Two bundles of wires must be held above a circuit board in a robot joint, so that neither twist nor pull reaches the plugs. x runs from the joint's axis toward a cable way; z = 0 is the top of two pillars.

- The pillars have M3 threads at x = 21 mm, y = ±4 mm.
- The first bundle runs up the axis through a rubber grommet. Its spout needs a 6 mm hole in a 1 mm edge, and its brim is 9 mm across.
- The second bundle, 3.7 mm thick, runs down the cable way, which begins at x = 40.5 mm and is 20 mm wide. It is fixed with a cable tie about 5 mm below z = 0.
- The board's top lies at z = -15.9 mm and carries components.
- A fitter may pull on either bundle with 10 N.
- Edges must not cut wires or ties.
- 3,000 a year.

One strip can hold both bundles, since the pillars stand between them. It is cut by laser from 1 mm stainless sheet, bent once and tumbled to round its edges. No mould or machining is needed.

The strip is 7 mm wide. It ends over the axis in an eye 10 mm across with the 6 mm hole, so the grommet's brim is fully backed. Two 3.4 mm holes in a wider ear fix it to both pillars, which keeps it from turning.

At the other end a finger bends down beside the cable way, its outer face at x = 40.5 mm. It ends 8.5 mm below the pillar tops and 7.4 mm above the board. Two round notches, 5 mm down, keep the tie from slipping off.

A 10 N pull along the axis at the finger bends the strip at the ear's edge: 10 × 18.4 / (7 × 1² / 6) = 158 MPa, under the 205 MPa at which 304 yields.

CAD program (FreeCAD, mm):

```python
"""Large tie bridge. A strip with an eye over the cable tube, for the grommet, and a finger bent down over the cable way, to which the next cable is tied."""

import math
import FreeCAD as App
import Part
from FreeCAD import Vector

CLEARANCE = {2: 2.4, 2.5: 2.9, 3: 3.4, 4: 4.5, 8: 9}  # ISO 273
BRIDGE, BRIDGE_WIDTH, BRIDGE_EYE = 1, 7, 10  # tie bridge: sheet and bend radius, strip, the eye round the grommet
BRIDGE_EAR, BRIDGE_SCREWS, FINGER, TIE_DROP, TIE_NOTCH = 6, 8, 8.5, 5, 3
GROMMET_WALL = 0.9

# The large joint module. Its z is the joint's axis, with the cap up; the side branch leaves the origin along +x.
stator_r = 42.5
encoder_r = 17
grommet = 4.2  # its bore

notch_x = stator_r - 2
bridge_x = encoder_r + 4
grommet_r = grommet / 2 + GROMMET_WALL


def side_point(x, z):
    return Vector(x, -BRIDGE_WIDTH / 2, z)


def bend(r, start, end):
    """A quarter bend round the common centre of the sheet's two faces."""
    middle = side_point(notch_x - 2 * BRIDGE + r * math.sqrt(0.5), -BRIDGE + r * math.sqrt(0.5))
    return Part.Arc(start, middle, end).toShape()


# strip and finger
bend_x = notch_x - 2 * BRIDGE
inner_x = notch_x - BRIDGE
outer = [side_point(0, 0), side_point(0, BRIDGE), side_point(bend_x, BRIDGE)]
finger = [side_point(notch_x, -BRIDGE), side_point(notch_x, -FINGER), side_point(inner_x, -FINGER), side_point(inner_x, -BRIDGE)]
inner = [side_point(bend_x, 0), side_point(0, 0)]
edges = Part.makePolygon(outer).Edges
edges.append(bend(2 * BRIDGE, outer[-1], finger[0]))
edges += Part.makePolygon(finger).Edges
edges.append(bend(BRIDGE, finger[-1], inner[0]))
edges += Part.makePolygon(inner).Edges
strip = Part.Face(Part.Wire(edges)).extrude(Vector(0, BRIDGE_WIDTH, 0))

# eye and ears
eye = Part.makeCylinder(BRIDGE_EYE / 2, BRIDGE)
ears = [Part.makeBox(BRIDGE_EAR, BRIDGE_SCREWS, BRIDGE, Vector(bridge_x - BRIDGE_EAR / 2, -BRIDGE_SCREWS / 2, 0))]
for side in (1, -1):
    ears.append(Part.makeCylinder(BRIDGE_EAR / 2, BRIDGE, Vector(bridge_x, side * BRIDGE_SCREWS / 2, 0)))
bridge = strip.multiFuse([eye] + ears).removeSplitter()

# grommet, tie notches and screws
cutters = [Part.makeCylinder(grommet_r, BRIDGE + 2, Vector(0, 0, -1))]
for side in (1, -1):
    cutters.append(Part.makeCylinder(TIE_NOTCH / 2, BRIDGE + 2, Vector(inner_x - 1, side * BRIDGE_WIDTH / 2, -TIE_DROP), Vector(1, 0, 0)))
    cutters.append(Part.makeCylinder(CLEARANCE[3] / 2, BRIDGE + 2, Vector(bridge_x, side * BRIDGE_SCREWS / 2, -1)))
for cutter in cutters:
    bridge = bridge.cut(cutter)

result = bridge.removeSplitter()
Part.show(result)
```
